Bumper for one side of a 50 g indoor quadcopter. The same piece, turned half round, must fit the other side. Datum: floor under the aircraft's centre, x toward this side, z up, mm.

- Rotor axes at (41.5, ±39). Propellers are 66 across. Near the tips the blades lie between z 34 and 37.
- A pod on each axis: ring 14.4 across, underside at z 16.4.
- 8.4 outboard of each axis, on a line at 43° to x, a boss 2.9 across ends at z 16.4. A foot's tab lies under it, top at z 15, and a 1.2 screw joins the two. The foot is 11.4 across.
- Stay within 90 of the centre in x and y.
- A flat wall must meet this piece before a blade in level flight. Worst blow: a corner at 1 m/s.
- No more than 3 g.
- 200,000 a year, replaceable with a screwdriver.

Polypropylene bends a long way before it breaks, and moulding gives rail, struts and mounts in one piece. The rail is 5 x 1.5 mm and runs outside both propeller circles. Its top is at z 27.5, well under the blades, so a blow that bends it inward pushes it beneath them.

Two struts, 1.5 to 1.8 mm thick, brace the rail from each pod. They end in a collar 1.6 mm thick that hugs the pod ring. Below it, a closed eye with a 1.4 mm floor fills the space between boss and tab, so the screw that is already there clamps the guard too. The shape is symmetrical front to rear, which lets one mould serve both sides.

The slim struts are the weak point. At an estimated 3.2 mm per newton, a corner blow at 1 m/s gives 1 x √(312 x 0.05) = 4 N, and a lasting bend is expected from about 4 N, which leaves nothing in hand. That is to be tested.

The same blow pushes the corner in by √(50 x 3.2) = 12.7 mm, and the wall comes with it. So from just beyond the side strut to the rail's end, the rail's outside lies on a circle of radius 47 round each rotor axis. That gives 47 - 33 = 14 mm whichever way the wall meets the corner, and reaches x 88.5 and y 86, within the 90 mm limit.

A rail closer in, with end struts 10 mm shorter and all struts 0.3 mm thinner, would bend an estimated 2 mm per newton, and the blow would push it in by √(50 x 2) = 10 mm. But its outside would stand only 7 mm beyond the propeller circle on the diagonal, and 20° further toward y only 4 mm, so the wall would reach the blades. By length and thickness cubed, the wider rail and its struts bend up to 1.6 times as far, which gives the 3.2 mm per newton. The piece weighs about 2.5 g. Only 1.3 mm is left between wall and blades, so the test must measure this travel too.

The part in FreeCAD (millimetres):

```python
"""Guard."""

import FreeCAD as App
import Part
from FreeCAD import Vector
from math import atan2, cos, hypot, radians, sin, sqrt, tan

ROTOR_X, ROTOR_Y = 41.5, 39
POD_ANGLE = 43  # each pod's own +x points outward along its arm
CLEAR_D = 1.4
BOSS_D = 2.9
DRAFT = 1
GAP = 0.1
EDGE_R = 0.4
RING_R = 7.2
RING_BOTTOM = 16.4
TAB_X = 8.4
SEAM_LOW = 19.5
SEAM_HIGH = 23
BELLY = 14.9
FOOT_TOP_R = 5.7
FOOT_TAB_TOP = 15
RAIL_TOP, RAIL_HEIGHT, RAIL_THICK, RAIL_END_R = 27.5, 5, 1.5, 1.4
RAIL_STEP = [(76, 9), (83, 18.6)]
RAIL_BOW_R = 47 - RAIL_THICK / 2  # round the rotor axis: the outside stands 14 beyond the propeller, and a corner blow takes 12.7
RAIL_BOW = [(ROTOR_X + RAIL_BOW_R * cos(radians(a)), ROTOR_Y + RAIL_BOW_R * sin(radians(a))) for a in range(-6, 95, 20)]
STRUTS = [((47.4, 34.6), (79.7, 14.1)), ((42.3, 46.2), (45.6, 85.1))]
STRUT_THICK, STRUT_BLEND = 1.6, 2
STRUT_LOW_R, STRUT_HIGH = 9, ((41, 34), 39)  # they rise from this radius round the pod to this circle
CLIP_THICK, CLIP_ARC, CLIP_HEIGHT, CLIP_BLEND, EYE_R = 1.6, (-44, 91), 3, 1.5, 2.4
HEEL_HALF = 3.4  # the eye's floor, which reaches in under the pod ring
RAIL_PAD = (0.3, 4)
UP = Vector(0, 0, 1)
SLOPE = tan(radians(DRAFT))


def near(edges, points, reach):
    return [e for e in edges if any(hypot(e.CenterOfMass.x - p[0], e.CenterOfMass.y - p[1]) < reach for p in points)]


def peg(d, root, tip, draft=DRAFT):
    """A core pin, d across at the height root, drafted down toward tip."""
    height = root - tip
    return Part.makeCone(d / 2, d / 2 - height * tan(radians(draft)), height, Vector(0, 0, root), -UP)


def drafted(corners, root, tip, draft=DRAFT):
    """A solid true to size at the height root and drafted toward tip.

    Its corners are (point, blend radius), counterclockwise; only hollow corners are blended.
    """
    count = len(corners)
    wires = []
    for lean, z in ((0, root), (abs(tip - root) * tan(radians(draft)), tip)):
        points = []
        for k, (p, _) in enumerate(corners):
            before = UP.cross((p - corners[k - 1][0]).normalize())
            after = UP.cross((corners[(k + 1) % count][0] - p).normalize())
            points.append(p + (before + after) * (lean / (1 + before.dot(after))) + UP * z)
        edges, here = [], points[0]
        for k in range(1, count):
            p, r = points[k], corners[k][1]
            if r:
                r += lean
                u = (points[k - 1] - p).normalize()
                v = (points[(k + 1) % count] - p).normalize()
                half = u.getAngle(v) / 2
                first, last = p + u * (r / tan(half)), p + v * (r / tan(half))
                middle = p + (u + v).normalize() * (r / sin(half) - r)
                edges.append(Part.LineSegment(here, first).toShape())
                edges.append(Part.Arc(first, middle, last).toShape())
                here = last
            else:
                edges.append(Part.LineSegment(here, p).toShape())
                here = p
        edges.append(Part.LineSegment(here, points[0]).toShape())
        wires.append(Part.Wire(edges))
    return Part.makeLoft(wires, True, True)


def pad(x0, x1, y0, y1, root, tip, draft=DRAFT):
    """A rib of these sizes at the height root, drafted toward tip."""
    return drafted([(Vector(x, y), 0) for x, y in ((x0, y0), (x1, y0), (x1, y1), (x0, y1))], root, tip, draft)


def over_struts(lift=0):
    """All that lies above the guard's underside, which drops in a cone toward the pod."""
    low, high = RING_BOTTOM + lift, RAIL_TOP - RAIL_HEIGHT + lift
    box = Part.makeBox(6 * ROTOR_X, 6 * ROTOR_Y, RAIL_TOP, Vector(-3 * ROTOR_X, -3 * ROTOR_Y, high))
    circles = []
    for z, (x, y), r in ((low, (ROTOR_X, ROTOR_Y), STRUT_LOW_R), (high, *STRUT_HIGH)):
        circles.append(Part.Wire([Part.Circle(Vector(x, y, z), UP, r).toShape()]))
    return box.fuse(Part.makeLoft(circles, True, True))


def rail_outline(half_thick, z):
    """The rail of one quarter, seen from above."""
    (x0, y0), (x1, y1) = RAIL_STEP
    shift = half_thick * tan(atan2(x1 - x0, y1 - y0) / 2)
    bow = Part.BSplineCurve()
    bow.interpolate([Vector(*p) for p in (RAIL_STEP[1], *RAIL_BOW)])
    length = bow.length()
    ends, sides = [], []
    for way in (1, -1):
        p = [
            Vector(x0 + way * half_thick, 0, z),
            Vector(x0 + way * half_thick, y0 - way * shift, z),
            Vector(x1 + way * half_thick, y1 - way * shift, z),
        ]
        for k in range(1, 11):
            point, along = bow.getD1(bow.parameterAtDistance(length * k / 10, bow.FirstParameter))
            p.append(point + along.normalize().cross(UP) * (way * half_thick) + UP * z)
        curve = Part.BSplineCurve()
        curve.interpolate(p[2:])
        sides.append([Part.LineSegment(p[0], p[1]).toShape(), Part.LineSegment(p[1], p[2]).toShape(), curve.toShape()])
        ends.append((p[0], p[-1]))
    start = Part.LineSegment(ends[1][0], ends[0][0]).toShape()
    end = Part.LineSegment(ends[0][1], ends[1][1]).toShape()
    return Part.Wire(sides[0] + [end] + sides[1][::-1] + [start])


def make_guard():
    rail_bottom = RAIL_TOP - RAIL_HEIGHT
    # Where the pod stands: origin on the floor under the rotor axis.
    pod = App.Placement(Vector(ROTOR_X, ROTOR_Y, 0), App.Rotation(UP, POD_ANGLE)).toMatrix()

    rail = Part.makeLoft([rail_outline(RAIL_THICK / 2 + way * RAIL_HEIGHT * SLOPE / 2, z) for way, z in ((1, rail_bottom), (-1, RAIL_TOP))], True, True)
    rail = rail.makeFillet(RAIL_END_R, near(rail.Edges, RAIL_BOW[-1:], 0.2))
    rail = rail.makeFillet(EDGE_R, [e for e in rail.Edges if e.CenterOfMass.z > RAIL_TOP - 1e-4 and e.Length > 2 * RAIL_THICK])
    x = RAIL_STEP[0][0]
    rail = rail.fuse(pad(x - RAIL_THICK / 2 - RAIL_PAD[0], x, -RAIL_PAD[1] / 2, RAIL_PAD[1] / 2, rail_bottom, RAIL_TOP - EDGE_R - GAP)).removeSplitter()

    struts = []
    above = over_struts(CLIP_HEIGHT + 0.3)
    for (start, end), along in zip(STRUTS, (Vector(*RAIL_STEP[1]) - Vector(*RAIL_STEP[0]), Vector(*RAIL_BOW[-1]) - Vector(*RAIL_BOW[-2]) + Vector(0, -0.3))):
        start, end = Vector(*start), Vector(*end)
        along.normalize()
        way = (end - start).normalize()
        side, back = way.cross(UP) * (STRUT_THICK / 2 + 0.1), along.cross(UP) * 0.3
        joints = []  # where the strut's sides run into its foot along the rail
        for s in (side, side * -1):
            run = end + s * 0.9 - way * 0.3 - (start + s)
            joints.append(start + s + run * ((end - back * 2 - start - s).dot(back) / run.dot(back)))
        strut = drafted([
            (start + side, 0),
            (joints[0], STRUT_BLEND),
            (end - along * 4.5 - back * 2, 0),
            (end - along * 4.5 + back, 0),
            (end + along * 4.5 + back, 0),
            (end + along * 4.5 - back * 2, 0),
            (joints[1], STRUT_BLEND),
            (start - side, 0),
        ], RING_BOTTOM, RAIL_TOP, 0.55)
        struts.append(strut.cut(above))

    # a collar round the pod ring, blended into both struts, with a cup round the tab's boss
    centre = Vector(ROTOR_X, ROTOR_Y, RING_BOTTOM)
    clip = Part.makeCylinder(RING_R + GAP + CLIP_THICK, CLIP_HEIGHT, centre, UP, CLIP_ARC[1] - CLIP_ARC[0])
    clip.rotate(centre, UP, CLIP_ARC[0])
    strips, blends = [], []
    for (start, end), toward in zip(STRUTS, (1, -1)):
        way = (Vector(*end) - Vector(*start)).normalize()
        start = Vector(*start, RING_BOTTOM)
        side = UP.cross(way) * (toward * STRUT_THICK / 2)
        points = [start, start + way * 4, start + way * 4 + side, start + side][::toward]
        strips.append(Part.Face(Part.makePolygon(points + points[:1])).extrude(UP * CLIP_HEIGHT))
        blends.append(start + way * CLIP_THICK + side)
    clip = clip.multiFuse(strips).removeSplitter()
    clip = clip.makeFillet(CLIP_BLEND, near(clip.Edges, blends, 0.2))
    clip = clip.multiFuse(struts).removeSplitter().common(over_struts())

    # the cup's floor is closed round the screw, which clamps it between the foot's tab and the boss and ring
    outer, inner = RING_R + GAP + CLIP_THICK, FOOT_TOP_R + 1.5 * GAP
    z = FOOT_TAB_TOP
    x_out, x_in = sqrt(outer ** 2 - HEEL_HALF ** 2), sqrt(inner ** 2 - HEEL_HALF ** 2)
    heel = Part.Wire([
        Part.LineSegment(Vector(x_in, -HEEL_HALF, z), Vector(x_out, -HEEL_HALF, z)).toShape(),
        Part.Arc(Vector(x_out, -HEEL_HALF, z), Vector(outer, 0, z), Vector(x_out, HEEL_HALF, z)).toShape(),
        Part.LineSegment(Vector(x_out, HEEL_HALF, z), Vector(x_in, HEEL_HALF, z)).toShape(),
        Part.Arc(Vector(x_in, HEEL_HALF, z), Vector(inner, 0, z), Vector(x_in, -HEEL_HALF, z)).toShape(),
    ])
    eye = Part.Face(heel).extrude(UP * (RING_BOTTOM + 1 - FOOT_TAB_TOP))
    cup_top = RING_BOTTOM + CLIP_HEIGHT
    eye = eye.fuse(Part.makeCylinder(EYE_R, cup_top - FOOT_TAB_TOP, Vector(TAB_X, 0, cup_top), -UP)).removeSplitter()

    guard = rail.multiFuse([clip, eye.transformed(pod)]).removeSplitter()
    for hole in (
        peg(2 * (RING_R + GAP), SEAM_HIGH, RING_BOTTOM, 0.55),
        peg(BOSS_D + 0.2, SEAM_LOW + 1, RING_BOTTOM, 0.55).translated(Vector(TAB_X, 0, 0)),
        Part.makeCylinder(CLEAR_D / 2, RING_BOTTOM + GAP - BELLY, Vector(TAB_X, 0, BELLY)),
    ):
        guard = guard.cut(hole.transformed(pod))
    return guard.fuse(guard.mirror(Vector(0, 0, 0), Vector(0, 1, 0))).removeSplitter()


result = make_guard()
Part.show(result)
```
